In a geared wheel hub three planet gears turn on fixed pins. This part holds the pins still and carries the wheel's outer bearing.

Datum: a 15 mm shoulder on the fixed axle; distances run outwards.
- Axle beyond the shoulder: 12 mm, with two flats 10 mm apart. A washer 21 mm out is clamped towards the shoulder with 12.5 kN.
- Pins: three, 8 mm, with 8.04 mm ends to press into this part, evenly spaced at radius 30 mm. Their 12 mm collars seat in the datum plane, and the gears lie behind it.
- Bearing: 17 × 30 × 7 mm, from 9 to 16 mm out, inner-ring shoulder 21.2 mm. A 17 mm shaft seal follows, from 17 to 20 mm.
- The turning hub shell is 7 mm out, up to radius 44 mm.
- Loads: 14.5 N m of gear reaction, both ways; 200 N on the bearing.
- Greased inside, weather at the outer end.
- 600 a year.

One piece does three jobs: plate for the pins, key to the axle, and journal for bearing and seal. That saves a joint in the torque path, and C45 steel suits all three.

The plate is 78 mm across and 5 mm thick, so it stays 2 mm clear of the turning shell. Each pin takes 14.5 / (3 × 0.030) = 161 N in a reamed 8 mm hole.

The hole matches the axle's flats with 0.06 mm of play and runs the full 21 mm. Each half-flat is about 3.3 × 21 mm, and the torque presses on it with some 50 MPa on average. Flats in the thin plate alone would see four times that.

The hub measures 17.005 mm for a light press in the bearing. A 20 mm collar stops 0.3 mm short of the inner ring, which leaves the wheel its end float. The part is turned from a slug, the flats are broached, and zinc protects it. All sizes hold after plating, so under 0.008 mm of zinc the hub is turned to 16.989 mm.

The model, in CadQuery:

```python
"""Planet carrier. Held by the axle's flats; its hub is the journal of the outboard bearing and seal.
z runs outwards from the middle of the wheel hub; the datum, the axle's shoulder, lies at z = 27"""

import cadquery as cq

HUB_HALF = 50  # half the width of a standard 100 mm front hub
THRUST_T = 2
SHOULDER_Z = HUB_HALF - THRUST_T
AXLE_D = 12
AXLE_FLATS = 10
JOURNAL_D = 17
COLLAR_D = 20
BEARINGS = {"6903": (17, 30, 7, 21.2), "6802": (15, 24, 5, 17.9), "608": (8, 22, 7, 12.5), "6902": (15, 28, 7, 19.2)}
HUB_BEARING_Z = (-33, 36)
END_FLOAT = 0.3
MODULE = 1
SUN_TEETH = 24
PLANET_TEETH = 36
PLANETS = 3
PLANET_R = MODULE * (SUN_TEETH + PLANET_TEETH) / 2
CARRIER_D, CARRIER_Z = 78, (27, 32)
K5 = 0.005


def double_d(play, height):
    """The axle's section between its flats."""
    flats = cq.Workplane("XY").rect(AXLE_FLATS + play, 2 * AXLE_D).extrude(height)
    return cq.Workplane("XY").circle((AXLE_D + play) / 2).extrude(height).intersect(flats)


JOURNAL_R = (JOURNAL_D + K5) / 2
PIN_D = BEARINGS["608"][0]
CARRIER_OUTSIDE = [(CARRIER_D / 2, CARRIER_Z[0]), (CARRIER_D / 2, CARRIER_Z[1] - 0.5), (CARRIER_D / 2 - 0.5, CARRIER_Z[1]), (COLLAR_D / 2, CARRIER_Z[1]), (COLLAR_D / 2, HUB_BEARING_Z[1] - END_FLOAT),
                   (JOURNAL_R, HUB_BEARING_Z[1] - END_FLOAT), (JOURNAL_R, SHOULDER_Z - 1), (JOURNAL_D / 2 - 0.3, SHOULDER_Z)]
CARRIER_PLAY = 0.06

carrier = (
    cq.Workplane("XZ")
    .polyline([(0, CARRIER_Z[0]), *CARRIER_OUTSIDE, (0, SHOULDER_Z)])
    .close()
    .revolve(360, (0, 0, 0), (0, 1, 0))
    .cut(double_d(CARRIER_PLAY, SHOULDER_Z))
    .copyWorkplane(cq.Workplane("XY", origin=(0, 0, SHOULDER_Z)))
    .polarArray(PLANET_R, 0, 360, PLANETS)
    .hole(PIN_D)
)

result = carrier
```
